An exoskeleton's foot plate needs a tread underneath. Datum: the point under the ankle; x outward, y forward (right foot).

The flat plate has two areas in one outline. Under the boot it wraps circles centred on x = -94: radius 46 at y = -28, 56 at 52 and 148, and 40 at 172. Beside the heel, a box 78 × 104 mm stands centred on the datum, and its area reaches 1 mm beyond it.

Under the plate are four screw heads, 7.6 mm across and 2.2 high, at (±32.5, ±45), and two M3 stud ends, 2 high, at (0, ±23). Two straps, 25 wide and 1.5 thick, or 3.1 where they are doubled near one end, cross under the boot at y = 66 and 140 between x = -143 and -45. None of these may touch the ground.

The box brings down about 700 N; the boot adds the wearer's weight. Wet stone, mud, grit. 200 a year, right and left together.

I cut the tread from 5 mm natural rubber sheet, which wears well. A smooth underside would slide on mud and wet stone, so grooves run across the foot, 2.5 mm deep and 4 mm wide, one every 12 mm. The tread is glued to the plate and follows its outline, so the heel box's 700 N goes straight down through rubber: on 78 × 104 mm that is under 0.1 MPa, and about 0.13 MPa on the ribs between the grooves.

Everything under the plate sits in openings right through the sheet, so one flat cut makes all but the grooves. The screw heads get 9 mm holes and stay 2.8 mm off the floor. The stud ends get 6 mm holes. The straps lie in windows 28 mm wide and 104 long, with 1.9 mm left under the webbing where it is doubled. No groove comes nearer than 8 mm to a window, as a thin rib there would tear off.

Because every cut goes straight through, the same piece turned over is the left sole, and one cutting shape serves all 200. The grooves come afterwards, in whichever face will be underneath. The inside corners between boot and heel areas have a 6 mm radius, so that the rubber doesn't start to tear there.

The part in CadQuery (millimetres):

```python
"""Right sole, x and y from the point under the ankle; z = 0 is halfway through the sheet."""

import math
import cadquery as cq

SOLE_T = 5
SHOE_X = -94
SOLE_SHAPE = [(-28, 46), (52, 56), (148, 56), (172, 40)]  # along the shoe, half width
HEEL_BOX = (78, 104)
HEEL_BOX_SCREWS = (65, 90)
FOOT_BOARD_HOLES = 46
FOOT_STRAP_W, FOOT_STRAP_HALF, INSTEP, TOE = 25, 49, (66, 118), (140, 76)  # place along the shoe, height
GROOVE_W, GROOVE_DEPTH, GROOVE_PITCH = 4, 2.5, 12
GROOVES = [(-56.5, 9), (91, 3), (164, 4)]  # behind, between and before the straps' windows: the first one's place, and how many


def polar(r, degrees):
    return r * math.cos(math.radians(degrees)), r * math.sin(math.radians(degrees))


def enclosed(circles):
    """The outline of a band which runs anticlockwise round (x, y, radius)."""
    ways = []
    for a, b in zip(circles, circles[1:] + circles[:1]):
        ways.append(math.degrees(math.atan2(b[1] - a[1], b[0] - a[0]) - math.acos((a[2] - b[2]) / math.dist(a[:2], b[:2]))))
    outline = cq.Workplane("XY")
    for k, (x, y, r) in enumerate(circles):
        start, turn = ways[k - 1], (ways[k] - ways[k - 1]) % 360
        first, middle, last = [(x + dx, y + dy) for dx, dy in (polar(r, start + f * turn) for f in (0, 0.5, 1))]
        outline = outline.lineTo(*first) if k else outline.moveTo(*first)
        outline = outline.threePointArc(middle, last)
    return outline.close()


def shoe_outline():
    circles = [(SHOE_X, y, r) for y, r in SOLE_SHAPE]
    return enclosed(circles + circles[-2:0:-1])


def make_sole():
    half = SOLE_T / 2
    heel = (
        cq.Workplane("XY")
        .box(HEEL_BOX[0] / 2 + 1 - SHOE_X, HEEL_BOX[1] + 2, SOLE_T, centered=(False, True, True))
        .translate((SHOE_X, 0, 0))
        .edges("|Z and >X")
        .fillet(7)
    )
    sole = shoe_outline().extrude(half, both=True).union(heel)

    # the inside corners between the shoe and the heel
    y = HEEL_BOX[1] / 2 + 2
    sole = (
        sole.edges("|Z")
        .edges(cq.selectors.BoxSelector((-60, -y, -half), (-37, y, half)))
        .fillet(6)
    )

    # the straps pass under the plate
    windows = (
        cq.Workplane("XY")
        .pushPoints([(SHOE_X, y) for y, _ in (INSTEP, TOE)])
        .box(2 * (FOOT_STRAP_HALF + 3), FOOT_STRAP_W + 3, SOLE_T)
        .edges("|Z")
        .fillet(1)
    )
    sole = sole.cut(windows)

    screws = (
        cq.Workplane("XY")
        .rect(*HEEL_BOX_SCREWS, forConstruction=True)
        .vertices()
        .circle(9 / 2)
        .extrude(half, both=True)
    )
    foot_board_screws = (
        cq.Workplane("XY")
        .pushPoints([(0, j * FOOT_BOARD_HOLES / 2) for j in (1, -1)])
        .circle(6 / 2)
        .extrude(half, both=True)
    )
    sole = sole.cut(screws).cut(foot_board_screws)

    # in the underside; the left sole has them in its other face
    grooves = (
        cq.Workplane("XY", origin=(0, 0, -half))
        .pushPoints([(SHOE_X / 2, start + k * GROOVE_PITCH) for start, count in GROOVES for k in range(count)])
        .rect(-3 * SHOE_X, GROOVE_W)
        .extrude(GROOVE_DEPTH)
    )
    return sole.cut(grooves)


result = make_sole()
```
